Each prong of a toy sand drill hangs from a turning plate by one of these. A child presses it into the plate from below, without tools.

- Datum: the plate's underside, on the hole's axis. The plate is 2.5 mm thick and the hole 8.3 mm.
- A fixed wall passes 7 mm above the plate's top.
- The plate's hub, 13.6 mm in diameter, hangs down 14.4 mm from the axis.
- The prong is pressed in at the factory. Its peg is 5.06 mm in diameter and 6.5 mm long, grooved 2 mm from its tip. Its shoulder lies 13.5 mm below the datum.
- At worst, 3.5 N pushes sideways at the prong's tip, 32 mm down.
- 60,000 a year.

Pressing in by hand calls for a snap pin, and acetal bends and recovers well enough for one. A 12 mm flange stops against the plate and steadies the holder against the prong's side load; it clears the hub by 1.6 mm.

Above the flange, an 8.1 mm neck fills the hole. Barbs 9 mm across catch 0.2 mm above the plate, 0.35 mm a side, and end well below the fixed wall. To pass the hole they close by 0.7 mm, which a slit 1.8 mm wide allows. The slit stops 3 mm short of the lower end, so the mouth stays a closed ring round the peg.

The socket is 5 mm wide, a press fit, with a 0.12 mm ring inside that clicks into the peg's groove. The mould's jaws form the outside, and the holder is then stripped off its core pin.

The model, in build123d:

```python
"""Prong holder. A split snap pin: its flange lies under z = 0, and its barbs catch above the plate."""

from math import radians, tan
from build123d import *

WALL = 2.5
HOLE = 8.3
DRAFT = 0.6
SLOPE = tan(radians(DRAFT))
LEAD, HOLE_LEAD = 0.5, 0.3
CORE_D = 3.2
END_PLAY = 0.2
BEAD_H, BEAD_W, BEAD_BACK = 0.12, 1.4, 2  # a ring in each socket clicks into a groove this far from its peg's tip
HOLDER_D, HOLDER_L, HOLDER_FLANGE_D, HOLDER_FLANGE_T = 7.6, 13.5, 12, 2
BARB_D, BARB_TIP_D, BARB_H, BARB_R, SPLIT_W, SPLIT_END = 9, 6.8, 2.4, 1, 1.8, 3
PRONG_PEG_D, PRONG_PEG_L, HOLDER_CORE_D = 5, 6.5, 3.6


def turned(*outline):
    """A body of revolution about Z from (radius, z) corners."""
    with BuildPart(mode=Mode.PRIVATE) as body:
        with BuildSketch(Plane.XZ):
            Polygon(*outline, align=None)
        revolve(axis=Axis.Z)
    return body.part


def core_pin(mouth, end, diameter=CORE_D):
    """The drafted hollow that keeps a shank's wall even."""
    return turned((0, mouth), (diameter / 2, mouth), (diameter / 2 - abs(end - mouth) * SLOPE, end), (0, end))


def bead(diameter, z):
    """A ring with ramps on both sides, standing in from a bore of this diameter; on a peg it cuts the groove."""
    r = diameter / 2
    return turned((r + BEAD_H, z - BEAD_W), (r - BEAD_H, z - LEAD / 2), (r - BEAD_H, z + LEAD / 2), (r + BEAD_H, z + BEAD_W))


r, neck, socket, catch = HOLDER_D / 2, (HOLE - END_PLAY) / 2, PRONG_PEG_D / 2, WALL + END_PLAY
top, seat = catch + BARB_H, PRONG_PEG_L + LEAD - HOLDER_L
with BuildPart() as part:
    with BuildSketch(Plane.XZ) as section:
        Polygon((0, -HOLDER_L), (r, -HOLDER_L), (r, -HOLDER_FLANGE_T), (HOLDER_FLANGE_D / 2, -HOLDER_FLANGE_T), (HOLDER_FLANGE_D / 2, 0), (neck, 0),
                (neck, catch), (BARB_D / 2, catch), (BARB_D / 2, catch + HOLE_LEAD), (BARB_TIP_D / 2, top), (0, top), align=None)
        fillet(section.vertices().sort_by_distance((BARB_TIP_D / 2, top, 0))[0], BARB_R)
        fillet([v for v in section.vertices() if v.X > 1 and v.Y < -1], HOLE_LEAD)
    revolve(axis=Axis.Z)
    with BuildSketch(Plane.XY.offset(catch)):  # the barbs run out toward the split, so that they pass the hole once pinched
        Circle(BARB_D)
        SlotOverall(BARB_D + END_PLAY / 2, 2 * neck, rotation=90, mode=Mode.SUBTRACT)
    extrude(amount=BARB_H, mode=Mode.SUBTRACT)
    add(turned((0, -HOLDER_L), (socket + LEAD / 2, -HOLDER_L), (socket, LEAD - HOLDER_L), (socket, seat), (0, seat)), mode=Mode.SUBTRACT)
    add(core_pin(seat, WALL, HOLDER_CORE_D), mode=Mode.SUBTRACT)
    add(bead(PRONG_PEG_D, PRONG_PEG_L - BEAD_BACK - HOLDER_L))
    with BuildSketch(Plane.YZ):
        with Locations((0, SPLIT_END)):
            SlotOverall(2 * HOLDER_L, SPLIT_W, rotation=90)
    extrude(amount=HOLDER_FLANGE_D, both=True, mode=Mode.SUBTRACT)

result = part.part
```
